Two identical supports hold the pivot pin of a robot's rocking rear axle under its chassis plate.

Measured from the pin's axis:
- The pin is a hardened dowel pin to ISO 8734, 16 mm in diameter with tolerance m6 (16.007 to 16.018 mm), and must neither turn nor creep out, yet come out for repair.
- The chassis plate's underside is 64 mm above. For each support it has two 6.6 mm holes, 18 mm to the left and right, and a 6 mm dowel hole between them.
- Those holes lie 45 mm before and behind the axle's middle. The moving pivot block reaches 38.5 mm.

Each support takes 520 N upward, and 330 N along the pin when a wheel hits a step. That wheel runs 228 mm beside the pin, so it also twists the axle and loads each support with 840 N sideways. 100 supports a year, for dry indoor use.

Two supports must line up on one pin, so each is located by a dowel and only clamped by its screws. The dowel alone lets a support turn by 1° within the play of its screws, so these are tightened with the pin through both supports. I mill them from 12 mm aluminium 6061 plate. Centred at 45 mm, that leaves 0.5 mm to the pivot block.

The outline runs from an 18 mm radius round the pin to a 60 mm wide top, which has room for two M6 threads and the dowel between them. The push along the pin bends the plate at the top: 330 N x 64 mm = 21 Nm. Less the three holes, the section is 42 x 12² / 6 = 1,008 mm³, so 21 MPa. The sideways load is 330 N x 228 mm / 90 mm = 840 N, and bends the plate in its own plane: 840 N x 64 mm = 54 Nm on 5,600 mm³, or 10 MPa. Together that is 31 MPa, and 6061-T6 yields at about 240.

The bore is reamed to 16.03 mm, so that the pin slides with 0.012 to 0.023 mm of play. At 16.00 mm it would be 0.007 to 0.018 mm smaller than the pin, which would have to be pressed in and out. An M5 thread from below takes a set screw that locks the pin and lets it go again.

The model, in build123d:

```python
"""Hanger."""

import math
from build123d import *

def polar(r, angle):
    return r * math.cos(math.radians(angle)), r * math.sin(math.radians(angle))


def both(points, axis=0):
    """The points and their mirror images."""
    return [tuple(-v if i == axis and flip else v for i, v in enumerate(p)) for p in points for flip in (False, True)]


CUT = Mode.SUBTRACT
LEAD_IN = 0.5  # on seats and spigots
THREADS = {2: (0.4, 2.4, 3.8, 4.4, 1.5), 2.5: (0.45, 2.9, 4.5, 5, 2), 3: (0.5, 3.4, 5.5, 6, 2.5), 4: (0.7, 4.5, 7, 7.6, 3), 5: (0.8, 5.5, 8.5, 9.4, 4), 6: (1, 6.6, 10, 11, 5), 8: (1.25, 9, 13, 14, 6)}
DRILL_POINT = 118
SNUG = 0.02
UNDER = 0.03
FRAME_DOWEL = (6, 20)  # diameter and length; between the chassis plate and the support
TOP_Z = 150
TOP_T = 10
PIVOT_Z = 86
PIVOT_D = 16
PIVOT_BORE = PIVOT_D + 0.03  # reamed; the m6 pin, of 16.018 at most, slides in it
HANGER_T = 12
HANGER_SCREWS = both([(18, 0)])
SET_SCREW = (5, 10)


def across_y(y):
    """The plane at y whose sketch axes are x and z; it looks to the front."""
    return Plane.XZ.offset(-y)


def turned(profile, on=Plane.XY):
    """The solid of a profile (radius, height) about the normal of a plane."""
    face = Face(Wire.make_polygon([on.from_local_coords((r, 0, z)) for r, z in profile]))
    return Solid.revolve(face, 360, Axis(on.origin, on.z_dir))


def prism(outline, on, depth):
    """The solid of a polygon or a flat face, from a plane along its normal."""
    face = Face(Wire.make_polygon(outline)) if isinstance(outline, list) else outline
    return Solid.extrude(on.location * face, on.z_dir * depth)


def belted(*circles):
    """The face inside a band laid round circles (x, y, radius), given anticlockwise; radius 0 is a corner."""
    spans = []
    for (x0, y0, r0), (x1, y1, r1) in zip(circles, circles[1:] + circles[:1]):
        normal = math.degrees(math.atan2(y1 - y0, x1 - x0) - math.acos((r0 - r1) / math.hypot(x1 - x0, y1 - y0)))
        spans.append((Vector(x0, y0) + Vector(polar(r0, normal)), Vector(x1, y1) + Vector(polar(r1, normal)), normal))
    edges = []
    for (x, y, r), (_, arrive, before), (leave, end, after) in zip(circles, spans[-1:] + spans[:-1], spans):
        if (leave - arrive).length > 1e-6:
            edges.append(Edge.make_three_point_arc(arrive, Vector(x, y) + Vector(polar(r, before + (after - before) % 360 / 2)), leave))
        edges.append(Edge.make_line(leave, end))
    return Face(Wire(edges))


def thread_depth(d):
    return 2 * d + 1


def drilled(profile, on, points):
    """Cuts a hole of this profile (radius, height) at each point of a plane."""
    add([turned(profile, Plane(on.from_local_coords(p), on.x_dir, on.z_dir)) for p in points], mode=CUT)


def holes(d, on, points, depth):
    """Plain holes into the face that lies in a plane."""
    drilled([(0, 0), (d / 2, 0), (d / 2, -depth), (0, -depth)], on, points)


def tapped(d, on, points, depth=None):
    """Blind tapped holes for screws that go so deep; the tap goes further, and the drill further still."""
    reach, pitch = depth or thread_depth(d), THREADS[d][0]
    core, depth, floor = (d - pitch) / 2, reach + 1.3 * pitch, reach + 3 * pitch
    drilled([(0, 0), (d / 2, 0), (d / 2, -depth), (core, -depth), (core, -floor), (0, -floor - core / math.tan(math.radians(DRILL_POINT / 2)))], on, points)


def tight_on(d):
    """The reamed hole that grips a dowel."""
    return d - (UNDER if d >= 3 else SNUG)


def dowel_holes(d, on, points, depth):
    """Blind reamed holes that grip dowels which go so deep; the reamer goes further, and the drill further still."""
    r, core = tight_on(d) / 2, d / 2 - 0.1
    drilled([(0, 0), (r, 0), (r, -depth - 0.5), (core, -depth - 0.5), (core, -depth - 1.5), (0, -depth - 1.5 - core / math.tan(math.radians(DRILL_POINT / 2)))], on, points)


def bored(d, on, depth, points=((0, 0),)):
    """A seat with its lead-in."""
    drilled([(0, 0), (d / 2 + LEAD_IN, 0), (d / 2, -LEAD_IN), (d / 2, -depth), (0, -depth)], on, points)


h = TOP_Z - PIVOT_Z
with BuildPart() as hanger:
    add(prism(belted((0, 0, 18), (30, h, 0), (-30, h, 0)), across_y(HANGER_T / 2), HANGER_T))
    bored(PIVOT_BORE, across_y(-HANGER_T / 2), HANGER_T)
    tapped(6, Plane.XY.offset(h), HANGER_SCREWS)
    dowel_holes(FRAME_DOWEL[0], Plane.XY.offset(h), [(0, 0)], FRAME_DOWEL[1] - TOP_T)
    holes(SET_SCREW[0], Plane.XY, [(0, 0)], 20)  # tapped

result = hanger.part
```
